Wires and air lines enter a robot's outer arm from above through a conduit. This bracket carries its fitting and the user's connections.

Datum: the conduit's axis; heights from three post tops.

- Posts: M5 at x -54, y -38, -10 and 18, tightened from above.
- A pillar, M4, ends at (38, -10.5), height 122.6. A motor under it at (48, 16) reaches 121.3.
- Fittings, facing up: conduit thread 37 mm at (0, 0); air M14 at (-16.5, -53) and (-5.5, -35.5), M12 at (-26, -34); button and lamp M8 at (-29, -17) and (-29, 17); 15-way D-sub along y at (36, -41).
- The arm's cover has an opening from x -36 to 45 and y -64.5 to 28. It needs a 5 mm sealing border and M3 threads at (55, -55) and (55, -12).
- An M4 earth stud.
- The conduit tugs as the arm swings. 1,000 a year.

The posts are low and at the rear, while the fittings sit about 123 mm higher and further forward. A Z-shaped bracket joins them: foot, upright and shelf, laser cut and bent from 2.28 mm DC01.

The foot turns backwards and the shelf forwards, so a key reaches the three M5 screws straight from above. The upright is 81 mm wide.

The shelf would be a long cantilever under the conduit's tug, so its front is screwed to the pillar. Its underside rests at 122.6 mm and clears the motor by 1.3 mm.

The shelf's outline follows the cover's opening, 5 mm larger for the seal. At the front it runs on to x = 60 to hold the two M3 threads. The conduit's hole is 37.5 mm.

The earth stud is pressed into the upright, clear of the fittings. Paint is masked where the earth needs bare steel.

The part in FreeCAD (millimetres):

```python
"""Duct plate. The origin lies on the conduit's axis, 47 below the post tops."""

import math
import FreeCAD as App
import Part
from FreeCAD import Vector


def polar(radius, angle, centre=(0, 0)):
    return Vector(centre[0] + radius * math.cos(math.radians(angle)), centre[1] + radius * math.sin(math.radians(angle)), 0)


CLEAR = {3: 3.4, 4: 4.5, 5: 5.5, 6: 6.6, 8: 9}
HEAVY = 2.28
PLATE = 4.76
AIR_THREAD = {6: 14, 4: 12}  # tube size: bulkhead thread
USER_POSTS = 33.3
USER_CUTOUT = (28.8, 11.4)
GLAND_THREAD = 37
LIFT_POST_Z = 48.5
LIFT_POSTS = [(89, 33.4), (21.5, 32), (38, -10.5)]
LIFT_MOTOR_Z = LIFT_POST_Z + PLATE
WASHER = 0.8
SPRING_WASHER = 0.5
PILLAR, PILLAR_Z, PILLAR_LENGTH = LIFT_POSTS[2], LIFT_MOTOR_Z + WASHER + SPRING_WASHER, 115  # it carries the shelf's free end
DUCT_X, DUCT_HEEL, DUCT_FOOT_Z, DUCT_TOP, DUCT_Y = -46, -61, 47, PILLAR_Z + PILLAR_LENGTH + HEAVY, (-55, 26)
DUCT_FRONT, DUCT_SCREWS = 60, [(-54, y) for y in (-38, -10, 18)]
ARM_AIR_BLUE, ARM_AIR_BLACK, ARM_AIR_SMALL = (-16.5, -53), (-5.5, -35.5), (-26, -34)
ARM_USER_PORT, BUTTON, LAMP = (36, -41), (-29, -17), (-29, 17)
DUCT_STUD = (6.5, 130)  # y, z of the earth stud
COVER_OPENING = [(39, 22, 6), (-24, 16, 12), (-14, -42.5, 22), (39, -58.5, 6)]  # x, y, r of its corners
GASKET_WIDTH = 5
SHELF_SCREWS = [(DUCT_FRONT - 5, y) for y in (-55, -12)]


def hull(*circles):
    """The face that a band spans round circles (x, y, r), which are listed anticlockwise."""
    following = circles[1:] + circles[:1]
    normals = [math.degrees(math.atan2(b[1] - a[1], b[0] - a[0]) - math.acos((a[2] - b[2]) / math.dist(a[:2], b[:2]))) for a, b in zip(circles, following)]
    edges = []
    for k, (a, b) in enumerate(zip(circles, following)):
        wrap = (normals[k] - normals[k - 1]) % 360
        edges.append(Part.Arc(*[polar(a[2], normals[k - 1] + wrap * share, a) for share in (0, 0.5, 1)]).toShape())
        edges.append(Part.LineSegment(polar(a[2], normals[k], a), polar(b[2], normals[k], b)).toShape())
    return Part.Face(Part.Wire(edges))


def pins(points, diameter, z0, z1):
    return [Part.makeCylinder(diameter / 2, z1 - z0, Vector(x, y, z0)) for x, y in points]


def bent_strip():
    """The foot, wall and top flange; each inside radius is one thickness."""
    inner_x, foot_top, top_under = DUCT_X + HEAVY, DUCT_FOOT_Z + HEAVY, DUCT_TOP - HEAVY
    outline = [
        (DUCT_HEEL, DUCT_FOOT_Z), (inner_x, DUCT_FOOT_Z), (inner_x, top_under), (DUCT_X + 9, top_under),
        (DUCT_X + 9, DUCT_TOP), (DUCT_X, DUCT_TOP), (DUCT_X, foot_top), (DUCT_HEEL, foot_top),
    ]
    points = [Vector(x, DUCT_Y[0], z) for x, z in outline]
    strip = Part.Face(Part.makePolygon(points + points[:1])).extrude(Vector(0, DUCT_Y[1] - DUCT_Y[0], 0))
    middle = (DUCT_Y[0] + DUCT_Y[1]) / 2
    outside = [(inner_x, DUCT_FOOT_Z), (DUCT_X, DUCT_TOP)]
    inside = [(DUCT_X, foot_top), (inner_x, top_under)]
    for radius, corners in ((2 * HEAVY, outside), (HEAVY, inside)):
        centres = [Vector(x, middle, z) for x, z in corners]
        strip = strip.makeFillet(radius, [e for e in strip.Edges if any((e.CenterOfMass - c).Length < 0.01 for c in centres)])
    return strip


def user_cutout():
    """The D-sub's opening runs out into the holes of its jack posts."""
    length, width = USER_CUTOUT
    opening = Part.makeBox(width, length, HEAVY, Vector(-width / 2, -length / 2, 0))
    opening = opening.makeFillet(2, [e for e in opening.Edges if e.BoundBox.ZLength > HEAVY / 2])
    r, end = (CLEAR[3] - 0.2) / 2, USER_POSTS / 2
    slot = Part.Wire([
        Part.Arc(Vector(r, end, 0), Vector(0, end + r, 0), Vector(-r, end, 0)).toShape(),
        Part.LineSegment(Vector(-r, end, 0), Vector(-r, -end, 0)).toShape(),
        Part.Arc(Vector(-r, -end, 0), Vector(0, -end - r, 0), Vector(r, -end, 0)).toShape(),
        Part.LineSegment(Vector(r, -end, 0), Vector(r, end, 0)).toShape(),
    ])
    return opening.fuse(Part.Face(slot).extrude(Vector(0, 0, HEAVY))).removeSplitter()


STUD_D = 4


def shelf_corners():
    """The gasket's outer edge, drawn forward to take the cover's screws."""
    return [(DUCT_FRONT - r - GASKET_WIDTH if x > 0 else x, y, r + GASKET_WIDTH) for x, y, r in COVER_OPENING]


def duct_shelf():
    shelf = hull(*shelf_corners()).extrude(Vector(0, 0, HEAVY))
    holes = pins([(0, 0)], GLAND_THREAD + 0.5, 0, HEAVY)
    holes += pins([ARM_AIR_BLUE, ARM_AIR_BLACK], AIR_THREAD[6] + 0.5, 0, HEAVY)
    holes += pins([ARM_AIR_SMALL], AIR_THREAD[4] + 0.5, 0, HEAVY)
    holes += pins([BUTTON, LAMP], 8.4, 0, HEAVY)
    holes += pins([PILLAR], CLEAR[4], 0, HEAVY)
    holes.append(user_cutout().translated(Vector(*ARM_USER_PORT, 0)))
    return shelf.cut(holes)


plate = bent_strip().fuse(duct_shelf().translated(Vector(0, 0, DUCT_TOP - HEAVY))).removeSplitter()
holes = pins(DUCT_SCREWS, CLEAR[5], DUCT_FOOT_Z, DUCT_FOOT_Z + HEAVY)
holes.append(Part.makeCylinder(STUD_D / 2, HEAVY, Vector(DUCT_X, *DUCT_STUD), Vector(1, 0, 0)))
holes += pins(SHELF_SCREWS, 3, DUCT_TOP - HEAVY, DUCT_TOP)

result = plate.cut(holes)
Part.show(result)
```
